- Job: reach back from a cross beam, steady a vertical axle part-way up, and carry a small connector behind it.
- Datum: the cross beam's rear face (x = 0) on the axis of a friction peg that stands 4.9 mm out of it (z = 0).
- Vertical axle at x = 25: 7.6 mm over its ribs, running on up to z = 40, with a flange 8.4 mm across from z = -5 to -4. The axle must not rise by more than about 0.2 mm. It is in place first, and this piece comes down over it.
- The connector fills x = 30 to 40, with a 7.8 mm hole along x. A turning shaft fills that hole from x = 35.1 on.
- Kit pieces also plug in from both sides at x = 15.
- A gear turns below z = -7.3. Kit section: 10 x 10 mm.
- Loads at the axle: 14 N sideways, 40 N upward when a wheel is pulled off it.
- 50,000 a year.

Everything lies on one line, so this is a straight 30 mm beam of the kit's section: a socket in front, a side hole at x = 15, an upright hole at x = 25 and a stud behind. The stud is 4.9 mm long and ends at x = 34.9, which leaves 0.2 mm to the turning shaft.

The axle's flange needs a ceiling. A recess 8.6 mm wide and 1.2 mm deep under the upright hole gives it 0.2 mm of lift. The 40 N pull then bears on a ring of about 6 mm², some 6 MPa, which ABS takes. ABS also lets the socket's wall spring over the peg.

The piece is injection moulded, parted through the stud, with two slides for the sides and one for the socket. Pockets 3 mm deep above and below save plastic. The gate sits in a small well under a rear corner, so its stub doesn't stand proud.

The model, in CadQuery:

```python
"""Middle beam. A socket in the front end, a side hole, and the vertical axle's upper bearing.

The origin is the middle of the beam, so x here is 15 mm less than in the brief.
"""

import math
import cadquery as cq

GRID = 10  # hole pitch and beam section
HALF = GRID / 2
BORE = 7.8  # the kit's round hole
MOUTH_D, MOUTH_DEPTH = 8.3, 0.8
TUBE_D = 9.8  # outside of the tube round a hole
WALL = 1
DRAFT, ROUND_DRAFT, POCKET_DRAFT = 0.5, 0.75, 1  # flat sides; holes and arcs; pockets and studs
SLOPE, POCKET_SLOPE = math.tan(math.radians(DRAFT)), math.tan(math.radians(POCKET_DRAFT))
LEAD = 0.3  # lead-in chamfer
EDGE = 0.2  # edge radius
GRIP = 0.05  # interference over the four ribs of every peg and stud; the hole's thin wall is their spring, and lets go at about 25 N
SLIP = 0.05  # clearance of the faces that only guide them
PLAY = 0.2  # running clearance
STUD_L, STUD_CAP, STUD_RIB = 4.9, 1.3, 1.2
GATE_WELL_D, GATE_WELL_DEPTH = 1.4, 0.5  # sinks a pin-point gate below its face
ROD_L = 3 * GRID
CORNER_R = 5.2
MIDDLE_POCKET, MIDDLE_TUBE_L = 3, 8.8  # middle beam: pocket depth, socket tube
MIDDLE_EDGE = 0.3  # radius of its long edges
MIDDLE_GATE = (13.8, 3.8, -HALF)  # under a rear corner
FLANGE_D, FLANGE_T = 8.4, 1  # takes the vertical axle's upward thrust, in a recess under the middle beam


def turned(points):
    """A solid of revolution about z, from its (radius, height) outline."""
    return cq.Workplane("XZ").polyline(points).close().revolve(360, (0, 0, 0), (0, 1, 0))


def hole_radius(depth):
    """A kit hole is narrowest at half a beam's depth; studs and pegs have the same taper."""
    return BORE / 2 + (HALF - depth) * math.tan(math.radians(ROUND_DRAFT))


def socket(depth):
    """The room of a kit hole below a face at z = 0: mouth, lead-in and seat."""
    step = MOUTH_DEPTH + EDGE
    return turned([(0, 0), (MOUTH_D / 2, 0), (MOUTH_D / 2 - 3 * MOUTH_DEPTH * POCKET_SLOPE, -MOUTH_DEPTH),
                   (hole_radius(step), -step), (hole_radius(depth), -depth), (0, -depth)])


def through_hole():
    """The room of a kit hole along z with a mouth at each end, centred on the origin."""
    upper = socket(HALF).translate((0, 0, HALF))
    return upper.union(upper.mirror("XY"))


def plug_side(start, end, fit):
    """The (radius, height) outline of a stud or peg up to its lead-in; fit is what it has more than the hole."""
    tip = hole_radius(end) + fit / 2
    return [(hole_radius(start) + fit / 2, start), (tip, end - LEAD), (tip - LEAD, end)]


def drafted(start, end, half_width):
    """An outline from start to end along y that is longest at x = 0 and drafted toward both sides."""
    lean = half_width * POCKET_SLOPE
    return [(0, start), (half_width, start + lean), (half_width, end - lean), (0, end), (-half_width, end - lean), (-half_width, start + lean)]


def stud():
    """The kit's stud on z = 0: four ribs that grip, under a round cap that guides. Its mould opens along x."""
    cap = STUD_L - STUD_CAP
    ribs = [(hole_radius(z) + GRIP / 2, z) for z in (-WALL, cap - LEAD)]
    base = cq.Workplane("XY", origin=(0, 0, -EDGE))
    return (
        base.polyline(drafted(-STUD_RIB / 2, STUD_RIB / 2, HALF)).close().extrude(STUD_L)
        .union(base.rect(STUD_RIB, GRID).extrude(STUD_L))
        .union(cq.Workplane("XZ", origin=(0, HALF, 0)).polyline(drafted(cap, STUD_L, HALF)).close().extrude(GRID))
        .intersect(turned([(0, -WALL), *ribs, *plug_side(cap - SLIP, STUD_L, -SLIP), (0, STUD_L + WALL)]))
    )


end = ROD_L / 2
bay_l = end - WALL + GRID
bay = (
    cq.Sketch()
    .push([(WALL - end + bay_l / 2, 0)]).rect(bay_l, GRID - 2 * WALL).reset()
    .push([(GRID, 0)]).circle(CORNER_R, mode="s").reset()
    .vertices(">X").fillet(EDGE)
)
pocket = cq.Workplane("XY", origin=(0, 0, -HALF)).placeSketch(bay).extrude(MIDDLE_POCKET, taper=POCKET_DRAFT)

beam = (
    cq.Workplane("XZ", origin=(0, HALF, 0))
    .polyline([(-end, -HALF), (end - HALF * SLOPE, -HALF), (end, 0), (end - HALF * SLOPE, HALF), (-end, HALF)])
    .close()
    .extrude(GRID)
    .edges("|X").fillet(MIDDLE_EDGE)
    .cut(pocket)
    .cut(pocket.mirror("XY"))
)

beam = (
    beam
    .union(cq.Workplane("YZ", origin=(-end, 0, 0)).circle(TUBE_D / 2).extrude(MIDDLE_TUBE_L))
    .union(cq.Workplane("XZ", origin=(0, (GRID - WALL) / 2, 0)).circle(TUBE_D / 2).extrude(GRID - WALL))
    .union(stud().rotate((0, 0, 0), (0, 1, 0), 90).translate((end, 0, 0)))  # holds the nose connector
)

recess = (  # the thrust flange's recess
    cq.Workplane("XY", origin=(GRID, 0, -HALF)).circle((FLANGE_D + PLAY) / 2).extrude(FLANGE_T + PLAY)
)
gate_well = turned([(0, 0), (GATE_WELL_D / 2, 0), (GATE_WELL_D / 2 - EDGE / 2, GATE_WELL_DEPTH), (0, GATE_WELL_DEPTH)])

beam = (
    beam
    .cut(through_hole().rotate((0, 0, 0), (1, 0, 0), 90))
    .cut(through_hole().translate((GRID, 0, 0)))
    .cut(recess)
    .cut(socket(MIDDLE_TUBE_L - WALL).rotate((0, 0, 0), (0, 1, 0), -90).translate((-end, 0, 0)))
    .cut(gate_well.translate(MIDDLE_GATE))
)

result = beam
```
